Each column of a bolted-down gantry widens into a hollow sheet-steel foot. We need the piece that joins this foot to four levelling screws.

Measured from the middle of the piece:
- The column's foot is a rectangle, 690 by 930 mm outside, made of 4 mm sheet. It must become one with this piece.
- Four M48 screws stand at ±370 mm and ±515 mm, the longer spacing along the 930 mm side. Each has a nut above and below, 75 mm across flats.
- The screws may lean slightly on an uneven floor.

Load: up to 45 kN up or down at any screw, when the gantry runs into its buffers. The piece is lifted by hand crane and painted. Yearly need: 80.

The screws stand outside the column's foot, so the piece works as a plate in bending at its corners. A screw is 56 mm from the foot's nearest corner: 45 kN × 56 mm = 2.5 kN m. Spread at 45° from the nut, that is carried by about 187 mm of width, and 20 mm of S235 sees about 200 MPa.

The outline is 840 by 1,130 mm. Its 50 mm corner radii are centred on the screw holes, so 25 mm of metal surrounds each hole evenly and the nuts stay on the plate. The holes are 50 mm, 1 mm clear all round for a leaning screw.

The middle carries nothing. A 670 by 910 mm window takes out about 95 kg and leaves a 10 mm ledge inside the foot's outer edge for the weld. Outline, window and holes are all flat cuts, so one laser program makes the plate.

The part in build123d (millimetres):

```python
"""Base plate."""

from build123d import *

Z = Vector(0, 0, 1)
BOTH = (-1, 1)
BASE_W = 840
BASE_L = 1130
BASE_T = 20
BASE_R = 50
BASE_SHIFT = 170
BASE_WINDOW = (670, 910)
FEET = [(i * 370, BASE_SHIFT + j * 515) for i in BOTH for j in BOTH]
JACK_D = 48


def on(origin, z=Z, x=None):
    return Location(Plane(origin, x_dir=x, z_dir=z))


def drill(d, spots, face, depth):
    """Holes that go in at the spots; face is the way that the surface looks."""
    with Locations(*(on(spot, face) for spot in spots)):
        Cylinder(d / 2, depth, align=(Align.CENTER, Align.CENTER, Align.MAX), mode=Mode.SUBTRACT)


with BuildPart() as plate:
    with BuildSketch():
        RectangleRounded(BASE_W, BASE_L, BASE_R)
        RectangleRounded(*BASE_WINDOW, 40, mode=Mode.SUBTRACT)
    extrude(amount=BASE_T)
    drill(JACK_D + 2, [(x, y - BASE_SHIFT, BASE_T) for x, y in FEET], Z, BASE_T)

result = plate.part
```
